Along the sides of a container carrier's deck stand sloping steel guides that steer a descending container into place. This rib holds such a guide from behind.

Datum: the foot of the guide's inner face, on the deck's top. The guide is 12 mm plate. It rises upright to 110 mm, leans outward by 26.5° up to a height of 435 mm, then turns over into a lip 110 mm long that falls outward by 24°. The inside radius of its bends is 26 mm. The deck is 12 mm thick and ends 255 mm outboard of the datum.

Assume the worst: a container sliding down pushes outward with 40 kN at the guide's crest, right at one rib. People walk past the outer edge during maintenance. The number is 640 a year.

The rib works as an upright bracket, so it needs its greatest depth at the deck. I cut it from 12 mm S355, the same thickness as the guide, and let it follow the guide's back from the foot to the end of the lip. The plate then bears all the way up.

At the deck it reaches from the guide's back to 250 mm, 5 mm short of the deck's edge, which leaves room for the weld. That is 238 mm of depth: 40,000 N x 435 mm / 113,000 mm³ = 154 MPa in the plate, less than half of yield.

A tab, 60 mm long and 10 mm deep, drops into a slot that I ask for in the deck. It sets the rib's place without a fixture, and stays 2 mm short of the deck's underside. A slot of 130 x 32 mm runs parallel to the slope, near the middle of the depth, where bending stress is low. The laser-cut edges are broken by hand.

The model, in OpenSCAD:

```openscad
// Side rib.

$fn = 96;

HALF = 1500;
DECK_T = 12;
GUIDE_X = 1245;
GUIDE_T = 12;
GUIDE_R = 26;
GUIDE_KNEE = 110;
GUIDE_LEAN = 26.5;
CORNER_GUIDE_H = 435;
LIP = 110;
LIP_FALL = 24;
RIB_SLOT = [130, 32];
RIB_SLOT_AT = [135, 150];
TAB_AT = 90;
TAB_L = 60;
EDGE_BREAK = 0.3;  // all cut and sawn edges are dressed by hand with a flap disc before blasting; it is drawn where long ones lie open
eps = 0.01;

// The same line, t further toward the side to which it turns.
function inside(points, t) =
    let (
        ways = [for (i = [0 : len(points) - 2])
            let (way = points[i + 1] - points[i]) way / norm(way)],
        hand = sign(cross(ways[0], ways[1])),
        normals = [for (way = ways) hand * [-way[1], way[0]]]
    )
    [for (i = [0 : len(points) - 1])
        let (a = normals[max(i - 1, 0)], b = normals[min(i, len(normals) - 1)])
        points[i] + (a + b) * t / (1 + a * b)];

// Upright foot, sloping face, and a lip folded outward.
function guide_line(height, lip) =
    let (crest = (height - GUIDE_KNEE) * tan(GUIDE_LEAN))
    [[0, 0], [0, GUIDE_KNEE], [crest, height],
     [crest + lip * cos(LIP_FALL), height - lip * sin(LIP_FALL)]];

function arc(centre, r, from, to) =
    let (n = ceil(abs(to - from) * $fn / 360))
    [for (i = [0 : n])
        let (a = from + (to - from) * i / n)
        centre + r * [cos(a), sin(a)]];

// Plate of a convex outline, its edges chamfered on both skins.
module plate(t, size) {
    hull() {
        linear_extrude(height = t - 2 * size, center = true)
            children();
        linear_extrude(height = t, center = true)
            offset(delta = -size) children();
    }
}

module slot_ends(size) {
    hull()
        for (side = [-1, 1])
            translate([side * (size[0] - size[1]) / 2, 0, 0])
                children();
}

// Slot through a plate, widened by a chamfer at both skins.
module slot_cutter(size, t, chamfer) {
    r = size[1] / 2;
    slot_ends(size)
        cylinder(h = t + 2 * eps, r = r, center = true);
    for (skin = [0, 1])
        mirror([0, 0, skin])
            slot_ends(size)
                translate([0, 0, t / 2 - chamfer - eps])
                    cylinder(h = chamfer + 2 * eps, r1 = r - eps, r2 = r + chamfer + eps);
}

edge = EDGE_BREAK;
outer_edge = [HALF - GUIDE_X - 5, 0];
bend_r = GUIDE_R + 2;

guide = guide_line(CORNER_GUIDE_H, LIP);
back = inside(guide, GUIDE_T);
bends = inside(guide, GUIDE_T + bend_r);  // centres of the rounded corners

module rib() {
    difference() {
        union() {
            plate(GUIDE_T, edge)
                polygon(concat(
                    [back[0]],
                    arc(bends[1], bend_r, 180, 180 - GUIDE_LEAN),
                    arc(bends[2], bend_r, 180 - GUIDE_LEAN, 90 - LIP_FALL),
                    [back[3], outer_edge]
                ));
            // the tab runs up into the rib
            plate(GUIDE_T, edge)
                translate([TAB_AT - TAB_L / 2, -(DECK_T - 2)])
                    square([TAB_L, 2 * (DECK_T - 2)]);
        }
        translate(RIB_SLOT_AT)
            rotate(90 - GUIDE_LEAN)
                slot_cutter(RIB_SLOT, GUIDE_T, edge);
    }
}

rotate([90, 0, 0])
    rib();
```
